Each of two mock rocket nozzles at the tail of a wooden model is a cone of eight thin ribs. This part ties the ribs together at the wide end and forms the nozzle's mouth. Dimensions are from the nozzle's axis.

1. Eight ribs, 2.5 mm thick, stand edge-on every 45°.
2. Each rib ends in a prong from radius 12.7 to 14.5 mm, 2.5 mm long along the axis. At the prong's foot a ledge runs inward to radius 11.7 mm.
3. The part goes on last, straight along the axis, and is glued by the customer.
4. One should see into the cone: leave an opening at least 16 mm across.
5. The outside should look faceted and end flush with the ribs.
6. It bears only light knocks in handling.
7. Yearly need: 20,000.

A flat octagon suits eight ribs: each rib meets the middle of a flat, and the corners fall between them. It measures 29 across the flats, so its edge is flush with the prongs at radius 14.5.

Laser-cut 2.5 mm plywood matches the prongs' length, so the faces end level too. Eight notches, 1.8 deep and 2.6 wide, take the prongs with 0.1 to spare for glue. The ring then rests on the ledges, which set its depth without a jig.

The opening is an octagon 19 across the flats. That leaves a band 5 wide, and 3.2 behind each notch: enough wood over the 1 mm ledges, and a wider view into the cone than the 16 asked for.

The part in FreeCAD (millimetres):

```python
"""Thruster ring."""

import math

import FreeCAD as App
import Part
from FreeCAD import Vector

T = 2.5  # the kit's plywood, sanded to within 0.1 and printed before it is cut
GLUE_GAP = 0.1
SLOT = T + GLUE_GAP  # across the sheet a slot takes the thickest plywood, and leaves room for the buyer's glue
THRUSTER_R = 14.5
THRUSTER_RIBS = 8
THRUSTER_NOTCH = 1.8


def octagon(r):
    corner_r = r / math.cos(math.radians(22.5))
    angles = [math.radians(22.5 + 45 * i) for i in range(8)]
    points = [Vector(corner_r * math.cos(a), corner_r * math.sin(a), 0) for a in angles]
    return Part.Face(Part.makePolygon(points + points[:1])).extrude(Vector(0, 0, T))


def notched_octagon(r):
    notch = Part.makeBox(2 * THRUSTER_NOTCH, SLOT, T, Vector(r - THRUSTER_NOTCH, -SLOT / 2, 0))
    notches = [
        notch.rotated(Vector(0, 0, 0), Vector(0, 0, 1), i * 360 / THRUSTER_RIBS)
        for i in range(THRUSTER_RIBS)
    ]
    return octagon(r).cut(notches)


result = notched_octagon(THRUSTER_R).cut(octagon(THRUSTER_R - 5))
Part.show(result)
```
